- Housing on the right side of a waiter robot's tray rack. It carries the guests' touch key outside and hides a range sensor that looks forward.
- Datum: middle of the rack frame's top edge, on the frame's outer face; x forward, y up, z outward.
- It sits on a flat bar whose outer face is at z = 20, and is held by two M5 screws that arrive from the frame at (±18, −16).
- Touch key: 86 square, 16 deep, two M4 threads 74 apart on its centreline, one 3 mm lead that leaves its back 37 behind and 25 below the centre. The back has a hollow 56 square and 6 deep in its middle.
- Range sensor: 31 × 20 × 11, two 3.2 holes 25 apart and 15 behind its front; it stands on 5 mm spacers. Its two lenses, on the 31 × 11 face, need a clear view.
- Leads and the bar come up from below.
- The tray's rim overhangs at y = 50.
- Splashes from above, daily wiping, fingers pressing. 200 a year.

Splashes come from above and leads from below, so the box is a face with three walls: front, back and top. The bottom stays open for the bar and the leads. Stainless 304 of 1.5 mm, laser-cut, bent, welded and polished, withstands wiping without paint.

The face is 144 mm between its bends, which leaves room for the sensor ahead of the 86 mm key. Its top wall ends at y = 43, below the level of the tray's rim. The walls reach back 20 mm, level with the frame's outer face, and so cover the sensor from the front, the back and above. Walls no longer than their bends, which end at x = ±71 and y = 39, would leave a slot of 3.5 mm at each upper corner, and the front one would let splashes run down past the lenses. Beyond the bends the top wall therefore runs on to x = ±75, and the front and back walls to y = 41.4, which is 0.1 mm under it. This seam, and the hole of some 4 mm that is left between the bends at each corner, are welded shut with filler over a copper block, and polished.

Two 6.4 mm holes take clinch nuts for the M5 screws, because nobody can hold a loose nut under the key. The key covers them, along with its own two 4.5 mm holes and a 10 mm hole for its lead.

Two 3 mm holes near the front take pressed studs for the sensor. A window of 28 × 10 mm in the front wall lies in line with its lenses.

CAD program (build123d, mm):

```python
"""Right side box. Its z = 0 is the outer face of the flat bar, 20 mm outside the brief's datum; x and y are the brief's."""

import math
from build123d import *

RANGER = (31, 20, 11)
RANGER_HOLES = 25
HANGER = (52, 20)
RACK_SCREWS = [(-18, -16), (18, -16)]
BOX_T, BOX_HALF, BOX_Y, BOX_WINDOW, BOX_SENSOR = 1.5, 72, (-48, 40), (28, 10), (61, 1)
RANGER_SPACER = 5
WELD_GAP = 0.1  # between the top wall and the ends of the other two
LENS_Z = -RANGER_SPACER - RANGER[2] / 2
KEY_SCREWS = [(-37, -5), (37, -5)]
CLEAR = {3: 3.4, 4: 4.5, 5: 5.5, 6: 6.6, 8: 9}


def holes(points, d):
    """Round faces at the points, to be cut from a sketch as holes."""
    return [Pos(x, y) * Face(Wire.make_circle(d / 2)) for x, y in points]


def flange(a, b, angle, leg, t):
    """A bend of radius t and its leg, on the right of the edge from a to b of a sheet that lies on z = 0. A positive angle folds up."""
    a, b, thick = Vector(*a), Vector(*b), Vector(0, 0, t)
    along = (b - a).normalized()
    hinge = Axis(a + thick * (2 if angle > 0 else -1), along * -math.copysign(1, angle))
    edge = Face(Wire.make_polygon([a, b, b + thick, a + thick]))
    return [Solid.revolve(edge, abs(angle), hinge), Solid.extrude(edge, along.cross(Vector(0, 0, 1)) * leg).rotate(hinge, abs(angle))]


def box_studs(s):
    return [(-s * (BOX_SENSOR[0] - 5), BOX_SENSOR[1] + y * RANGER_HOLES / 2) for y in (-1, 1)]


s = -1

low, high = BOX_Y
leg = HANGER[1] - BOX_T
with BuildPart() as part:
    with BuildSketch():
        with Locations((0, (low + high) / 2)):
            Rectangle(2 * BOX_HALF, high - low)
        add(holes(RACK_SCREWS, 6.4) + holes(box_studs(s), 3), mode=Mode.SUBTRACT)
        if s < 0:
            add(holes(KEY_SCREWS, CLEAR[4]) + holes([(-37, -30)], 10), mode=Mode.SUBTRACT)
    extrude(amount=BOX_T)
    add(flange((BOX_HALF, low), (BOX_HALF, high - 1), -90, leg, BOX_T) + flange((-BOX_HALF, high - 1), (-BOX_HALF, low), -90, leg, BOX_T))
    add(flange((BOX_HALF - 1, high), (1 - BOX_HALF, high), -90, leg, BOX_T))
    # Beyond their bends the walls run on to the upper corners; the seam and the hole between the bends are welded shut
    side, top = BOX_HALF + 2 * BOX_T, high + BOX_T - WELD_GAP
    for a, b in (((BOX_HALF, high - 1), (BOX_HALF, top)), ((-BOX_HALF, top), (-BOX_HALF, high - 1)),
                 ((side, high), (BOX_HALF - 1, high)), ((1 - BOX_HALF, high), (-side, high))):
        add(flange(a, b, -90, leg, BOX_T)[1:])
    with Locations((-s * BOX_HALF, BOX_SENSOR[1], LENS_Z)):
        Box(10, *BOX_WINDOW, mode=Mode.SUBTRACT)

result = part.part
```
